When a child holds a dancing toy's leg, the drive has to click instead of breaking, and this part decides when. It turns with a steel hexagon shaft, 3 mm across flats, and drives a loose gear of 17.6 mm outside diameter whose face is 1.2 mm right of the toy's middle plane; the gear's pockets will be made to suit. A spring holds the gear on with 8 N, plus 2.6 N for each millimetre that it moves away, and the gear can move 1.4 mm to the left. A crank on the same shaft ends 9.6 mm right of the plane. Carry 0.05 N m at 65 rpm, and let go by 0.12 N m, in both directions. Yearly quantity: 200,000.

Six teeth with 45° flanks on both sides let the gear climb out in either direction. They are 0.8 mm high, within the 1.4 mm that the gear can move, and lie between radii of 3.8 and 6.0 mm.

With the gear lifted, the spring's 10 N at the mean radius of 4.9 mm gives 0.049 N m without friction. Friction on the flanks and the sliding gear raises that to an estimated 0.08 to 0.12 N m, still to be tested. The grease is therefore part of the setting.

The piece is moulded in acetal, which stands repeated clicking. Its 12.6 mm disc, 1.6 mm thick, backs the gear. A sleeve of 6.6 mm runs back to the crank at 9.6 mm, so the thrust goes into the crank and the dog can't slide away under torque. The hexagon bore is 3.12 mm across flats, an easy push fit with a lead-in.

CAD program (CadQuery, mm):

```python
"""Clutch dog. Keyed by the hexagon and backed by the right crank: it never slides under torque."""

import math
import cadquery as cq

RIB_DRAFT = 0.6
OUTPUT_FACE = (-1.2, 2)
SHAFT_HEX = 3
DOG_R, DOG_TEETH, DOG_RISE, DOG_FLANK = 6.3, 6, 0.8, 45
CRANK_HUB_R = 3.5
CRANK_IN = 9.6


def tan(angle):
    return math.tan(math.radians(angle))


def countersink(z, d, deep):
    """The lead-in of a hole that goes up from the face at z."""
    r = d / 2
    return (
        cq.Workplane("XZ")
        .polyline([(0, z - 0.1), (r + deep + 0.1, z - 0.1), (r, z + deep), (0, z + deep)])
        .close()
        .revolve(360, (0, 0, 0), (0, 1, 0))
    )


def hexagon(flats, z0, z1):
    return cq.Workplane("XY", origin=(0, 0, z0)).polygon(6, flats / math.cos(math.pi / 6)).extrude(z1 - z0)


def dog_teeth(play=0):
    """The clutch's teeth: against 10 N of spring the output gear rides up their flanks at 0.08 to 0.12 N m (friction 0.1 to 0.2)."""
    z, foot, crown = OUTPUT_FACE[0] - 0.3, 1.55 + play, 1.55 + play - (DOG_RISE + 0.3) / tan(DOG_FLANK)
    top = z + DOG_RISE + 0.3
    tooth = (
        cq.Workplane("YZ", origin=(3.8 - play, 0, 0))
        .polyline([(-foot, z), (foot, z), (crown, top), (-crown, top)])
        .close()
        .extrude(DOG_R - 4.1 + 2 * play)
    )
    return [tooth.rotate((0, 0, 0), (0, 0, 1), k * 360 / DOG_TEETH) for k in range(DOG_TEETH)]


face, back = OUTPUT_FACE[0], OUTPUT_FACE[0] - 1.6
hub_r = CRANK_HUB_R - 0.2

dog = (
    cq.Workplane("XZ")
    .polyline([
        (0, -CRANK_IN),
        (hub_r, -CRANK_IN),
        (hub_r + (back + CRANK_IN) * tan(RIB_DRAFT), back),
        (DOG_R, back),
        (DOG_R, face),
        (0, face),
    ])
    .close()
    .revolve(360, (0, 0, 0), (0, 1, 0))
)
for tooth in dog_teeth():
    dog = dog.union(tooth)

dog = dog.cut(hexagon(SHAFT_HEX + 0.12, -CRANK_IN - 1, 2)).cut(countersink(-CRANK_IN, SHAFT_HEX, 0.6))

result = dog
```
